A lift is driven by an upright 12.7 mm lead screw with an acetal nut. If the lower limit switch fails, the nut must run on to something solid before the lift folds too far. That is this part's whole job.

It sits loose round the screw, on top of a steel collar 18 mm across that turns with the screw. At the lowest allowed position the underside of the nut's flange is 59.1 mm above that collar. The motor's clutch limits the thrust to 1,500 N. The nut's own bore is about 12.8 mm, and its flange is 42 mm across. Expect a handful of hits in a season. Quantity: one a year.

A plain tube over the screw does this with no fastening. Its length is the stop height, 59.1 mm, so the saw cut sets the lift's lowest position and both ends must be square.

The bore is 13 mm, 0.15 mm clear of the screw all round, so it slips on and can't lean. The outside is 15 mm, inside the 18 mm collar, so the whole ring is supported.

The ring's area is 44 mm². At 1,500 N that is 34 MPa, low for 6061-T6, and also below what the acetal flange yields at, so a rare hit leaves the nut usable. At this length a tube of that width is nowhere near buckling.

CAD program (CadQuery, mm):

```python
"""Stop sleeve."""

import math
import cadquery as cq

IN = 25.4


def polar(radius, degrees):
    return radius * math.cos(math.radians(degrees)), radius * math.sin(math.radians(degrees))


LINK_L = 12 * IN
POSE, LOWEST, HIGHEST = 20, 17, 60  # slope of the lift's scissor links in degrees: as drawn, lowest, highest
RISE = polar(LINK_L, POSE)[1]
BAR_H = IN
SCREW_BEARING_W = 8
SCREW_FOOT = 2 * SCREW_BEARING_W - BAR_H / 2  # the screw's shoulder, under the collar, above the middle of the cross bar that holds the screw's bearings
THRUST_L = 9
NUT_FLANGE = 5
STROKE = (polar(LINK_L, LOWEST)[1] - RISE, polar(LINK_L, HIGHEST)[1] - RISE)
SLEEVE_D, SLEEVE_BORE, SLEEVE_L = 15, 13, round(RISE + STROKE[0] - BAR_H / 2 - NUT_FLANGE - SCREW_FOOT - THRUST_L, 1)
outside = SLEEVE_D
bore = SLEEVE_BORE
length = SLEEVE_L

result = cq.Workplane("XY").circle(outside / 2).circle(bore / 2).extrude(length)
```
